A dispenser's arm travels along a slot in its front panel, and a pleated cloth cover closes the slot from behind. Design the track that carries one long edge of that cover. The same piece should serve the upper and the lower edge, so we need 240 a year.

Measure from the slot's mid-height and from the panel's inner face. The slot is 315 x 52 mm. The cloth is 68 high and lies 3.5 to 13.5 behind the face. It runs from the left wall's inner face to an end 398.5 to the right. The panel's bend takes up the first 1.5 beside that wall. Plates 52 high, centred on the slot, travel with the arm and pass between the two tracks.

The panel is 1.5 mm stainless 304 and its front is in full view, so nothing may show there. The cloth weighs 30 grams in all and slides at 200 mm/s. Splashes may get in.

The track must hold the cloth's edge from below and behind, and leave the panel's front clean. A Z-shaped strip of 1.5 mm 304 does this. It is the panel's own metal, so it can be spot-welded to the panel's inner face, on a flange that reaches 15 mm from the shelf's face. A broad, flat copper electrode on the panel's front keeps the weld marks faint there, and they are brushed out afterwards.

The shelf lies 34.3 from the slot's mid-height, 0.3 clear of the cloth's edge. Its lip stands 14.5 behind the panel, which leaves the pleats 1 mm to slide. The lip is 7.5 high and so ends 26.8 from mid-height, 0.8 clear of the moving plates.

The strip is 396 long and starts 2.5 from the left wall, past the panel's bend. It is the same from end to end, so turning it over makes the upper track. Two plain bends need no tooling of their own.

CAD program (CadQuery, mm):

```python
"""Bellows guide, drawn as the lower track: x runs from the strip's middle, y back from the panel's inner face, and z up from the shelf's face, which lies 34.3 below the slot's mid-height."""

import cadquery as cq

SKIN = 1.5
BELLOWS_Y = (5, 15)
X_AT = 321
CARRIAGE_X = (-38, 31)

BELLOWS_X = (SKIN, X_AT + CARRIAGE_X[0] - SKIN, X_AT + CARRIAGE_X[1] + SKIN, 400)

b, length, deep = 2 * SKIN, BELLOWS_X[3] - 4, BELLOWS_Y[1] + 1

result = (
    cq.Workplane("YZ")
    .moveTo(0, -15)
    .lineTo(0, -b)
    .tangentArcPoint((b, 0), relative=False)
    .lineTo(deep - b, 0)
    .tangentArcPoint((deep - SKIN, SKIN), relative=False)
    .lineTo(deep - SKIN, 7.5)
    .lineTo(deep, 7.5)
    .lineTo(deep, SKIN)
    .tangentArcPoint((deep - b, -SKIN), relative=False)
    .lineTo(b, -SKIN)
    .tangentArcPoint((SKIN, -b), relative=False)
    .lineTo(SKIN, -15)
    .close()
    .extrude(length / 2, both=True)
)
```
